- Keeps spray and wash water out of a drone's power distribution box, between the box and its flat lid.
- Datum: the box's own x and z axes. The rim runs from x −74 to 74 and z −56 to 100, with 6 mm corners and a 2 mm wall.
- Eight screw posts, 9 mm across, stand inside the rim: x −68, 0 and 68 at z −50 and 94, and x ±68 at z 36.
- On each post a round stop, 6 mm across, holds the lid 2 mm off the rim.
- The lid comes off for fuses and repairs, and the seal must work again afterwards.
- 200 a year, plus spares.

Water can enter at two places: over the rim and along the screws. One sheet seals both. A 4 mm band follows the rim, and an 11 mm eye surrounds each post. The eyes run into the band, so nothing small has to be placed separately.

The stops fix the gap at 2 mm. Closed-cell EPDM foam 3 mm thick is then squeezed by a third, however hard the screws are turned, so it should recover when the lid is opened. The holes are 6.2 mm, just clear of the stops, and locate the gasket while the lid goes on.

The band is twice as wide as the wall, because foam as narrow as the 2 mm wall could slip off it. Laser cutting follows the eyes without a die.

CAD program (FreeCAD, mm):

```python
"""Box gasket, drawn flat: the box's z runs along y here, and the thickness along z."""

import FreeCAD as App
import Part
from FreeCAD import Vector

BOX_W = 148
BOX_Z = (-56, 100)
BOX_GASKET_T = 3
LID_SCREWS = [(x, z) for x in (-68, 0, 68) for z in (-50, 36, 94) if (x, z) != (0, 36)]


def oblong(width, length, radius, x=0, y=0):
    """A face with rounded corners, centred on (x, y)."""
    arcs = []
    for sx, sy, start in [(-1, -1, 180), (1, -1, 270), (1, 1, 0), (-1, 1, 90)]:
        centre = Vector(x + sx * (width / 2 - radius), y + sy * (length / 2 - radius), 0)
        arcs.append(Part.makeCircle(radius, centre, Vector(0, 0, 1), start, start + 90))
    edges = []
    for k, arc in enumerate(arcs):
        edges.append(Part.makeLine(arcs[k - 1].Vertexes[-1].Point, arc.Vertexes[0].Point))
        edges.append(arc)
    return Part.Face(Part.Wire(edges))


def box_face(inset=0):
    return oblong(BOX_W - 2 * inset, BOX_Z[1] - BOX_Z[0] - 2 * inset, 6 - inset, 0, sum(BOX_Z) / 2)


thickness = Vector(0, 0, BOX_GASKET_T)
gasket = box_face().extrude(thickness).cut(box_face(4).extrude(thickness))

pads = [Part.makeCylinder(5.5, BOX_GASKET_T, Vector(x, z, 0)) for x, z in LID_SCREWS]
holes = [Part.makeCylinder(3.1, BOX_GASKET_T, Vector(x, z, 0)) for x, z in LID_SCREWS]
gasket = gasket.multiFuse(pads).removeSplitter()
gasket = gasket.cut(Part.makeCompound(holes))

result = gasket
Part.show(result)
```
